The lid presses a 1.6 mm circuit board onto an 82 x 59 mm power module. Two M4 screws do the clamping with 2500 N each, and the lid must keep them electrically apart from the board.

Datum: the board's top face, midway between the screws, which stand at x = ±19.75 mm. Round each screw a crown comes up through the board to 0.8 mm, at most 8.8 mm across above the board, with a 6.7 mm bore that continues well below. A locating peg, 2.4 mm across, stands at (-38.55, 27.2) and rises 2.6 mm.

A steel plate is built into the lid: 75 x 52 x 1.21 mm, with 4.7 mm screw holes and six 4 mm holes at x = -25, 0, 25 and y = ±15.5. The 9 mm screw washers should bear on it. There is 12 mm of free height above the board. Quantity: 100,000 a year.

I mould the lid in PPS-GF40 round the steel plate. The floor is 3.6 mm thick with the plate midway, so the two 1.2 mm skins shrink alike, and they join through the six holes. Openings of 10 mm in the outer skin let the washers sit on steel.

The rim, a ring round each screw and 30 pins all end on one plane, 7 mm from the outer face, and press the board together. If the rings took everything, their 38 mm² each would see 65 MPa.

A 6.3 mm sleeve surrounds each screw and reaches 5 mm past the board's top face into the crown. It has about 0.2 mm of play a side and a 0.4 mm lead-in. The rings' 9.6 mm bores clear the crowns.

One corner is cut off by 7 mm, which passes the peg with 0.4 mm to spare. Gussets brace the notched rim.

The part in build123d (millimetres):

```python
"""Lid, underside up: z = 0 is its outer face, z = 7 meets the board's top face, and y runs opposite to the brief's."""

from build123d import *

LENGTH = 82
WIDTH = 59
SCREW_PITCH = 39.5
SCREW_PAIR = [(-SCREW_PITCH / 2, 0), (SCREW_PITCH / 2, 0)]
CORNER_R = 1.5
EDGE_R = 0.4
PIN_DRAFT = 0.5
PEG_AT = (-39.3, 27.2)  # only picks the corner to cut; the peg itself stands at x = -38.55
LEAD_IN = 0.4
LID_H = 7
LID_FLOOR = 3.6
LID_WALL = 1.8
LID_CORNER = 7
LID_DRAFT = 1
RIM_PITCH, NOTCHES, GUSSETS = 11, (6, 4), (5, 3)  # counts on a long and a short side
NOTCH, NOTCH_BACKING, GUSSET_L, GUSSET_T = (3.6, 2.2), (5.6, 1.2), 4, 1.2
RING_D, RING_BORE, SLEEVE_D, SLEEVE_BORE, SLEEVE_TOP, PIN_D = 12, 9.6, 6.3, 4.7, 12, 2.4  # the sleeve's bore narrows to 4.5 at its tip
ROOT_RIBS, ROOT_RIB, ROOT_RIB_TOP = 12, (2.2, 0.8), 5.2
PINS = [(35, 23.5), (35, 3.7), (35, -3.7), (35, -23.5), (27, 23.5), (27, -23.5), (19, 13.5), (19, 6.7), (17.5, 24),
        (19, -23.5), (14, -3.6), (13.5, -23.5), (4.5, -23.5), (0, 24.5), (1, 13), (1, 6.5), (0.5, -11.5), (-3, -23.5),
        (-5.5, -0.5), (-13, -10), (-17, -23.5), (-19, -17), (-19, 23.5), (-19, 13.5), (-19, 6.7), (-32.5, -23.5),
        (-32.5, -7.5), (-32.5, 7.5), (-32.5, 16.5), (-32.5, 23.5)]
EJECTOR_D, EJECTOR_DEPTH = 4.8, 0.1
EJECTORS = [(35, 19.5), (35, -19.5), (30.5, 0), (15, 20), (15.5, -20), (10, 9), (10, -9), (0, 20), (0.5, -20), (-10, 0),
            (-14.5, 20), (-14.5, -20), (-26, 11), (-26, -11), (-35.5, 4.5), (-35.5, -4.5), (-35.5, 20), (-35.5, -20)]
ROUNDELS, ROUNDEL_D, ROUNDEL_DEPTH = [(28, 16, 3), (28, 9, 3), (-32, -13.5, 1.2)], 6, 0.2  # x, y, diameter of the middle
SPREADER_L, SPREADER_W, SPREADER_T, SPREADER_R, KEY_D, SEAT_D, REST_D = 75, 52, 1.21, 5, 4, 10, 2.5
SKIN = (LID_FLOOR - SPREADER_T) / 2
KEYS = [(x, y) for x in (-25, 0, 25) for y in (-15.5, 15.5)]
RESTS = [(x, y) for x in (-34, 0, 34) for y in (-21, 21)]


def drafted(size, root, tip, angle=PIN_DRAFT):
    """A round (one size) or oblong (two sizes) post that narrows from the height of its root to that of its tip."""
    plane = Plane((0, 0, root), x_dir=(1, 0, 0), z_dir=(0, 0, tip - root))
    with BuildPart() as post:
        with BuildSketch(plane):
            Rectangle(*size) if isinstance(size, tuple) else Circle(size / 2)
        extrude(amount=abs(tip - root))
        draft(post.faces().sort_by(Axis.Z)[1:-1], plane, angle)
    return post.part


def round_rim(along, across):
    """Places at even steps on the lid's four edges, each with its y pointing inward."""
    sides = ((0, WIDTH, along), (90, LENGTH, across), (180, WIDTH, along), (270, LENGTH, across))
    return [Rot(Z=turn) * Pos((k - (count - 1) / 2) * RIM_PITCH, -size / 2) for turn, size, count in sides for k in range(count)]


def make_spreader():
    with BuildPart() as spreader:
        with BuildSketch():
            RectangleRounded(SPREADER_L, SPREADER_W, SPREADER_R)
            for places, d in ((SCREW_PAIR, SLEEVE_BORE), (KEYS, KEY_D)):
                with Locations(places):
                    Circle(d / 2, mode=Mode.SUBTRACT)
        extrude(amount=SPREADER_T)
    return spreader.part


def tray(inset, floor):
    """The lid's outline, with one corner cut off to clear the peg, drafted from the rim down to a floor."""
    with BuildPart() as body:
        with BuildSketch(Plane((0, 0, LID_H), x_dir=(1, 0, 0), z_dir=(0, 0, -1))) as outline:
            Rectangle(LENGTH - 2 * inset, WIDTH - 2 * inset)
            chamfer(outline.vertices().sort_by_distance(PEG_AT)[0], LID_CORNER - inset / 2)
            fillet(outline.vertices(), CORNER_R / 2)
        extrude(amount=LID_H - floor, taper=LID_DRAFT)
    return body.part


with BuildPart() as gusset:
    with BuildSketch(Plane.YZ):
        Polygon((LID_WALL / 2, LID_FLOOR), (LID_WALL + GUSSET_L, LID_FLOOR), (LID_WALL / 2, LID_H - EDGE_R), align=None)
    extrude(amount=GUSSET_T / 2, both=True)
with BuildPart() as lid:
    # Tray with a notched rim and gussets
    add(tray(0, 0))
    add(tray(LID_WALL, LID_FLOOR), mode=Mode.SUBTRACT)
    with BuildSketch(Plane.XY.offset(LID_FLOOR)), Locations(EJECTORS):
        Circle(EJECTOR_D / 2)
    extrude(amount=-EJECTOR_DEPTH, mode=Mode.SUBTRACT)
    for x, y, middle in ROUNDELS:
        with BuildSketch(Plane((x, y, LID_FLOOR))):
            Circle(ROUNDEL_D / 2)
            Circle(middle / 2, mode=Mode.SUBTRACT)
        extrude(amount=-ROUNDEL_DEPTH, mode=Mode.SUBTRACT)
    with Locations(round_rim(*NOTCHES)):
        add(Pos(0, LID_WALL) * drafted(NOTCH_BACKING, LID_FLOOR, LID_H, LID_DRAFT))
        add(drafted(NOTCH, 0, LID_H, LID_DRAFT), mode=Mode.SUBTRACT)
    with Locations(round_rim(*GUSSETS)):
        add(gusset.part)
    # Pins and rings press the board; the sleeves pass through it into the crowns
    with Locations(PINS):
        add(drafted(PIN_D, LID_FLOOR - EJECTOR_DEPTH, LID_H, 2 * LID_DRAFT))
    with Locations(SCREW_PAIR):
        add(drafted(RING_D, LID_FLOOR, LID_H, LID_DRAFT))
        add(drafted(RING_BORE, LID_H, LID_FLOOR, LID_DRAFT), mode=Mode.SUBTRACT)
        add(drafted(SLEEVE_D, LID_FLOOR, SLEEVE_TOP))
        with PolarLocations((SLEEVE_D + RING_BORE) / 4, ROOT_RIBS):
            add(drafted(ROOT_RIB, LID_FLOOR, ROOT_RIB_TOP, LID_DRAFT))
    chamfer(lid.edges().group_by(Axis.Z)[-1], LEAD_IN)
    # Screw bores, and the openings in the outer skin
    for places, d, root, tip in ((SCREW_PAIR, SLEEVE_BORE, SKIN + SPREADER_T, SLEEVE_TOP),
                                 (SCREW_PAIR, SEAT_D, 0, SKIN + SPREADER_T), (RESTS, REST_D, 0, SKIN)):
        with Locations(places):
            add(drafted(d, root, tip), mode=Mode.SUBTRACT)
    add(Pos(Z=SKIN) * make_spreader(), mode=Mode.SUBTRACT)

result = lid.part
```
